Two signal sockets sit behind larger openings in a plastic front wall. This part closes the gaps round them and joins their metal shells electrically. Datum: the case's front lower left corner; x right, z up, y back, in mm.
- Front wall: inner face at y = 2.5. Openings x = 78 to 95, z = 22.7 to 55.8 and 57.3 to 112.
- Socket flanges: 12.5 wide, centred on x = 86.7, from z = 24.5 to 55.5 and 57.7 to 110.7. They press on this part from behind.
- Hexagon screws, 5.5 across corners, go into the flanges from the front at z = 27.5, 52.5, 60.7 and 107.7; they must seat on the flanges themselves.
- Room behind the wall: x = 70 to 96, z = 15 to 113.
- It is stuck to the wall before the sockets arrive.
- 3,000 a year, in a dry cabinet.

A flat shield that touches two metal shells wants a conducting skin that doesn't rust: galvanised sheet, 0.8 mm, laser-cut with no bends.

The two windows are 10 mm wide. Each flange therefore bears on the plate with 1.25 mm along both long sides, which closes the gap and makes contact. The windows are slightly longer than the flanges and wider than the hexagons, so the screws pull on the flanges and not on the sheet.

Outside, the plate runs from x = 76.5 to 95.8 and from z = 19.5 to 112.8. It laps the wall by 0.8 to 3.2 mm, least at the right and the top, where there is no more room. Between the windows a bar of 1.5 mm is left, in line with the bar between the wall's openings. It carries no load.

The model, in OpenSCAD:

```openscad
// Socket plate, drawn flat as seen from the front: x is the case's x, and y is the case's z.
// z = 0 is the back face, at the case's y = 3.3, and z runs forward to the wall.

$fn = 96;

SOCKET_X = 86.7;
SHIELD_PLATE_T = 0.8;
SHIELD_PLATE_X = [76.5, 95.8];
SHIELD_PLATE_Z = [19.5, 112.8];
PLATE_WINDOWS = [[24, 55.8], [57.3, 111]];  // the sockets' flanges show through these
PLATE_WINDOW_W = 10;

// A rectangle from us[0] to us[1] and from vs[0] to vs[1], with rounded corners.
module panel(us, vs, radius) {
    translate([us[0] + radius, vs[0] + radius])
        offset(r = radius)
            square([us[1] - us[0] - 2 * radius, vs[1] - vs[0] - 2 * radius]);
}

module socket_plate_outline() {
    difference() {
        panel(SHIELD_PLATE_X, SHIELD_PLATE_Z, 1);
        for (zs = PLATE_WINDOWS)
            panel([SOCKET_X - PLATE_WINDOW_W / 2, SOCKET_X + PLATE_WINDOW_W / 2], zs, 0.5);
    }
}

linear_extrude(height = SHIELD_PLATE_T)
    socket_plate_outline();
```
